Two thin aluminium plates form the hub of a drone and must be held 182 mm apart at points away from its solid blocks. At each point an M6 screw comes through either plate on the same axis, entering by 8 mm from above and by up to 10.5 mm from below. Some points also help to carry the cargo, which can pull one of them with 2.7 kN, and all must keep the upper plate from bowing. The hub is open to damp air; 280 are wanted a year.

A round bar with a thread in each end holds the distance and takes both screws without nuts that nobody could reach between the plates. The length is 182 mm, faced square.

I choose 12 mm bar. Beside the 6 mm thread it keeps 3 mm of wall, or 85 mm², so 2.7 kN gives 32 MPa in 6061-T6. As a pinned strut it buckles at π² × 68,900 × 1,018 / 182² = 21 kN, so it is a firm prop for the upper plate.

The threads are 16 mm deep, with 3 mm of tap drill below. The longest screw enters by 10.5 mm and cannot bottom before it clamps. Both ends are alike, so the piece cannot be fitted wrongly.

Drawn bar already has its diameter. The lathe only faces, drills and taps, and clear anodising keeps the damp off.

CAD program (OpenSCAD, mm):

```openscad
// Spacer.

$fn = 96;

PITCH = [[3, 0.5], [4, 0.7], [5, 0.8], [6, 1], [8, 1.25], [10, 1.5], [12, 1.75]];
ROOT_H = 91;
SPACER_D = 12;
SPACER_TAP = 16;
eps = 0.01;

// A hole from z = 0 down.
module drilled(d, depth) {
    translate([0, 0, -depth])
        cylinder(d = d, h = depth + eps);
}

// A blind thread from z = 0 down, with three pitches of tap drill under it.
module tapped(d, depth) {
    pitch = lookup(d, PITCH);
    drilled(d, depth);
    drilled(d - pitch, depth + 3 * pitch);
}

difference() {
    cylinder(d = SPACER_D, h = 2 * ROOT_H, center = true);
    for (a = [0, 180])
        rotate([a, 0, 0])
            translate([0, 0, ROOT_H])
                tapped(6, SPACER_TAP);
}
```
